- Brings engine power by belt to a tiller's electromagnetic clutch.
- Must turn about 1.8 times slower than a driving pulley of 125 mm pitch diameter.
- Datum: the clutch's flat face; distances run outward.
- Clutch: 70 mm spigot, 6 mm high, and four M8 threads on a 100 mm circle.
- The clutch's centre bolt, with a 44 mm washer, must go in after the pulley.
- Belt: three B sections under one band, at 12.5, 31.5 and 50.5 mm.
- A guard stands at 84 mm; one of its bolts reaches in to 70 mm, in front of the rim.
- Up to 156 N m at 1,230 rpm; dusty air.
- Needed: 500 a year.

125 x 1.8 is 225 mm, and I take 224 mm as the pitch diameter. With the groove lips the rim is 232.4 mm across. It runs at 15 m/s, which plain cast iron stands well. A sand casting gives the dished shape with little to cut away; turning it from a solid disc would waste most of the metal.

The web lies at the clutch's face and is 12 mm thick. From there the rim reaches out to 63 mm over a recess of 188 mm. The open side leaves the four screws and the centre bolt within reach of a socket. Under the grooves 8.2 mm of iron remain, and the recess narrows toward the web, as the mould needs.

The 70 mm bore centres the pulley on the spigot. The screws then only clamp: 156 N m is 3.1 kN at their circle, which friction under four M8 screws can hold. Bore, faces and grooves are turned.

The part in CadQuery (millimetres):

```python
"""Input pulley. Its axis is z; the clutch's flat face, the brief's datum, lies at z = 238, and outward is +z."""

import math
import cadquery as cq

CLEAR = {3: 3.4, 4: 4.5, 5: 5.5, 6: 6.6, 8: 9, 10: 11, 12: 13.5, 14: 15.5, 16: 17.5}  # clearance holes
FLYWHEEL_X = 200
GROOVE_PITCH, GROOVE_TOP, GROOVE_DEEP, GROOVE_ANGLE, GROOVE_RISE = 19, 17, 14, 38, 4.2  # B section
GROOVES = [FLYWHEEL_X + 12.5 + k * GROOVE_PITCH for k in range(5)]
INPUT_PD = 224
PULLEY_OUT = GROOVES[-1] + 12.5
CLUTCH_FACE = 238
CLUTCH_PCD = 100


def groove(pd, z, deep=GROOVE_DEEP):
    """The four corners (radius, z) of a belt groove."""
    top, narrow = pd / 2 + GROOVE_RISE, GROOVE_TOP / 2 - deep * math.tan(math.radians(GROOVE_ANGLE / 2))
    return [(top, z - GROOVE_TOP / 2), (top - deep, z - narrow), (top - deep, z + narrow), (top, z + GROOVE_TOP / 2)]


INPUT_PULLEY = (INPUT_PD, GROOVES[2:], CLUTCH_FACE, PULLEY_OUT, 70, 12, 188)


def pulley_section(pd, grooves, z0, z1, bore, web, recess, edge=0.5):
    """Rim and bore as (radius, z) lines; the recess keeps its draft."""
    top = pd / 2 + GROOVE_RISE
    rim = [(top - edge, z0), (top, z0 + edge), *(p for z in grooves for p in groove(pd, z)), (top, z1 - edge), (top - edge, z1)]
    hub = [(bore / 2 + edge, z0), (bore / 2, z0 + edge), (bore / 2, z0 + web - edge), (bore / 2 + edge, z0 + web)]
    dish = [(recess / 2 - 4, z0 + web), (recess / 2 - 1.5, z0 + web + 3), (recess / 2, z1)]
    return rim, hub + dish


def pulley(sizes):
    rim, inside = pulley_section(*sizes)
    return cq.Workplane("XZ").polyline(rim + inside[::-1]).close().revolve(360, (0, 0), (0, 1))


wheel = (
    pulley(INPUT_PULLEY)
    .faces("<Z")
    .workplane(origin=(0, 0, CLUTCH_FACE))
    .polarArray(CLUTCH_PCD / 2, 0, 360, 4)
    .hole(CLEAR[8])
)

result = wheel
```
